A hose of 19 mm bore and 3 mm wall is pushed onto the nipple of an aquarium chiller's valve, and this part, turned by hand, must clamp it there against sea water at up to 0.48 bar. Along the nipple, measured from the valve's upright axis, a male M22 x 1.5 thread runs from 18 to 29 mm and a barb of 20.2 mm diameter follows at 33.3 mm, with the hose coming from the outer end. The valve's knob, of 16.5 mm radius, begins 12.5 mm above the nipple's axis, the chiller's cover lies about 27 mm below it, and production takes 8,000 pieces a year.

The thread lies behind the hose's end, so the nut works by being screwed outwards, towards the hose. Its inside is a cone, 23.8 mm wide near the thread and 26.4 mm at the mouth, and as it advances its narrower part comes over the barb.

With the nut starting 19 mm from the valve's axis, the gap at the barb is 2.8 mm and the hose is just held. After 5.5 mm of travel the gap is 2.15 mm, which squeezes the 3 mm wall by 28%. All three turns of the 4.5 mm long thread still engage there. Water pulls at the hose with only 0.048 x π x 10.1² = 15 N.

The nut is 32.5 mm across, and even when run back to 17 mm from the valve's axis it clears the knob by 0.5 mm. Ten shallow flutes give grip.

Polypropylene does not corrode in sea water. It is moulded on a threaded core that unscrews from the wide end.

The model, in CadQuery:

```python
"""Large hose nut. Z points outward along the nipple; z = 0 is the nut's thread end, which starts 19 mm from the valve's axis."""

import math
import cadquery as cq

DRAFT = 1
LARGE_NUT = (22, 32.5, 19, 20.2)
HOSE_NUT_L = 16.5


def turned(*profile):
    return cq.Workplane("XZ").polyline(profile).close().revolve(360, (0, 0), (0, 1))


def post(d, height, draft=DRAFT):
    return turned((0, 0), (d / 2, 0), (d / 2 - abs(height) * math.tan(math.radians(draft)), height), (0, height))


def hose_nut(thread, outside, _, barb):
    """Screwed outward, its cone squeezes the hose's wall on the barb."""
    r = outside / 2
    nut = turned(
        (thread / 2, 0),
        (r - 1, 0),
        (r - 0.3, 1),
        (r, HOSE_NUT_L),
        (barb / 2 + 3.1, HOSE_NUT_L),
        (barb / 2 + 1.8, 6),
        (thread / 2, 4.5),
    )
    grips = cq.Workplane("XY").polarArray(r + 4, 0, 360, 10).eachpoint(post(10, HOSE_NUT_L).val())
    return nut.cut(grips)


result = hose_nut(*LARGE_NUT)
```
